- Fixed half of the hinge at which a drone's front arm folds back by 113° about an upright pin. 600 a year.
- Datum: outer end of a square stub, on its axis; x outward, y toward the folding side.
- Stub: 34 mm square inside, wall 3 mm.
- Arm's tongue: 23 mm thick, 39 mm wide, with a 0.5 mm washer above and below. Its 6 mm pin stands at x = 33, y = 12. Behind it a collar of 48 mm diameter, threaded M48 x 2 over its 12 mm length, has its face at x = 46.
- A lock sleeve slides over the closed joint and screws onto the collar: bore 54.08 mm from x = 1 to 11, then 50 mm to x = 46. It takes the bending together with the pin and must not shake loose.
- Lift: 220 N at x = 398.
- Two 5 mm leads and one 3 mm lead pass through.
- The fork must stop the folded arm. Spray must stay out.

The sleeve needs a true seat, so pilot and groove are turned in one chucking from 6061-T6 bar. The pilot is 54 mm, 0.08 under the sleeve. An O-ring in its groove drags on the sleeve and seals it.

Behind it a 33.7 mm square plug, 38 mm long, enters the stub. The lift gives 88 N·m there. Four M4 screws above and four below take about 650 N each (88 N·m / 34 mm / 4). At the screw holes the plug sees about 21 MPa. A 21 mm bore leaves room for the leads and a bush. Fitted dry, the plug would let spray in at the stub's end and the screw holes, through the 0.3 mm of play round it. So a bead of neutral-cure silicone, which doesn't attack aluminium, goes round the plug's root, where the pilot's back presses it onto the stub's end, and a ring of it under each screw's head. The screws are tightened while it is wet. It must be renewed whenever the fork is taken out.

Two 6 mm cheeks, 24 mm apart, hold tongue and washers. They end at x = 45.7, so the sleeve lines up the arm, not the cheeks. On the folding side they reach only 9 mm past the pin; the collar's face, 13 mm from it, swings clear.

A heel joins the cheeks there. Its seat, milled at 113°, meets the collar's flat face.

CAD program (CadQuery, mm):

```python
"""Fork."""

import cadquery as cq

BOX = 40
BOX_WALL = 3
FOLD = 113
PLUG, PLUG_L, PLUG_R, FORK_BORE = BOX - 2 * BOX_WALL - 0.3, 38, 4, 21
FORK_SCREWS = [(x, y) for x in (-7, -33) for y in (-12, 12)]  # fitted with silicone under their heads and round the plug's root, to keep spray out of the stub
PILOT_D = 54
PILOT_L = 11
O_RING, O_RING_X, O_RING_GROOVE = (51, 2), 5.5, 2.65  # on the pilot: it drags on the sleeve, so that this can't shake loose, and keeps spray out of the arm
CHEEK_BACK, CHEEK_SIDE, CHEEK_OUT, CHEEK_IN, CHEEK_D = 17.5, 21, 18, 12, 49.5  # the cheeks fill the sleeve's bore
HEEL_X, HEEL_PLAY, HEEL_R = 21.5, 0.3, 2  # joins the cheeks on the pin's side; the folded arm stops with its collar's flat face on a seat in it, clear of the lock thread
PIN_X = 33
PIN_Y = 12
PIN_D = 6
COLLAR_X = 46
LOCK_D = 48
LOCK_L = 12
CHEEK_PLAY = 0.3  # the cheeks end short of the collar and of the sleeve's thread, so the arm swings straight and the sleeve seats on the pilot
TONGUE_W = 39
LEAD_IN = 0.5
PITCH = {3: 0.5, 4: 0.7, 5: 0.8, 6: 1}


def tapped(m, depth):
    """The cutter of a blind thread, down from the origin. It has two pitches of core hole and the drill's point under it."""
    r, core = m / 2, (m - PITCH[m]) / 2
    floor = depth + 2 * PITCH[m]
    section = [(0, 0.5), (r, 0.5), (r, -depth), (core, -depth), (core, -floor), (0, -floor - 0.6 * core)]
    return cq.Workplane("XZ").polyline(section).close().revolve(360, (0, 0), (0, 1))


CHEEK_END = COLLAR_X - CHEEK_PLAY
HEEL_SEAT_D, HEEL_RELIEF = LOCK_D + 2 * HEEL_PLAY, (TONGUE_W + 2 * HEEL_PLAY, 2 * CHEEK_IN, HEEL_R)  # room for the collar and for the tongue's flank


def folded(tool, fold):
    """Swings a tool about the pin, from the straight arm to this fold."""
    return tool.rotate((PIN_X, PIN_Y, 0), (PIN_X, PIN_Y, 1), fold)


def hinge_fork(fold):
    plug = (
        cq.Workplane("YZ")
        .rect(PLUG, PLUG)
        .extrude(-PLUG_L)
        .edges("|X")
        .fillet(PLUG_R)
        .faces("<X")
        .edges()
        .chamfer(2 * LEAD_IN)
    )
    pilot = cq.Workplane("YZ").circle(PILOT_D / 2).extrude(PILOT_L).faces(">X").edges().chamfer(0.5)
    groove = (
        cq.Workplane("YZ", origin=(O_RING_X, 0, 0))
        .circle(PILOT_D)
        .circle(O_RING[0] / 2)
        .extrude(O_RING_GROOVE)
    )
    cheek = (
        cq.Workplane("XY", origin=(0, 0, CHEEK_IN))
        .polyline([
            (PILOT_L, -CHEEK_BACK),
            (CHEEK_END, -CHEEK_BACK),
            (CHEEK_END, PIN_Y),
            (CHEEK_END + PIN_Y - CHEEK_SIDE, CHEEK_SIDE),
            (PILOT_L, CHEEK_SIDE),
        ])
        .close()
        .extrude(CHEEK_OUT - CHEEK_IN)
    )
    heel = (
        cq.Workplane("YZ", origin=(PILOT_L, 0, 0))
        .moveTo(0, -CHEEK_IN)
        .lineTo(CHEEK_SIDE, -CHEEK_IN)
        .lineTo(CHEEK_SIDE, CHEEK_IN)
        .lineTo(0, CHEEK_IN)
        .threePointArc((CHEEK_IN, 0), (0, -CHEEK_IN))
        .close()
        .extrude(HEEL_X - PILOT_L)
    )
    part = plug.union(pilot).cut(groove).union(cheek).union(cheek.mirror("XY")).union(heel)

    seat = cq.Workplane("YZ", origin=(COLLAR_X, 0, 0)).circle(HEEL_SEAT_D / 2).extrude(LOCK_L)
    width, height, radius = HEEL_RELIEF
    relief = (
        cq.Workplane("YZ", origin=(PIN_X, 0, 0))
        .rect(width, height)
        .extrude(COLLAR_X - PIN_X)
        .edges("|X")
        .fillet(radius)
    )
    part = part.cut(folded(seat, fold)).cut(folded(relief, fold))

    sleeve = (
        cq.Workplane("YZ", origin=(PILOT_L, 0, 0))
        .circle(PILOT_D)
        .circle(CHEEK_D / 2)
        .extrude(COLLAR_X - PILOT_L)
    )
    bore = cq.Workplane("YZ", origin=(-PLUG_L, 0, 0)).circle(FORK_BORE / 2).extrude(PLUG_L + PILOT_L)
    pin = cq.Workplane("XY", origin=(PIN_X, PIN_Y, 0)).circle(PIN_D / 2).extrude(CHEEK_OUT + 0.5, both=True)
    part = part.cut(sleeve).cut(bore).cut(pin)

    thread = tapped(4, 8.2)
    for x, y in FORK_SCREWS:
        hole = thread.translate((x, y, PLUG / 2))
        part = part.cut(hole).cut(hole.mirror("XY"))
    return part


result = hinge_fork(FOLD)
```
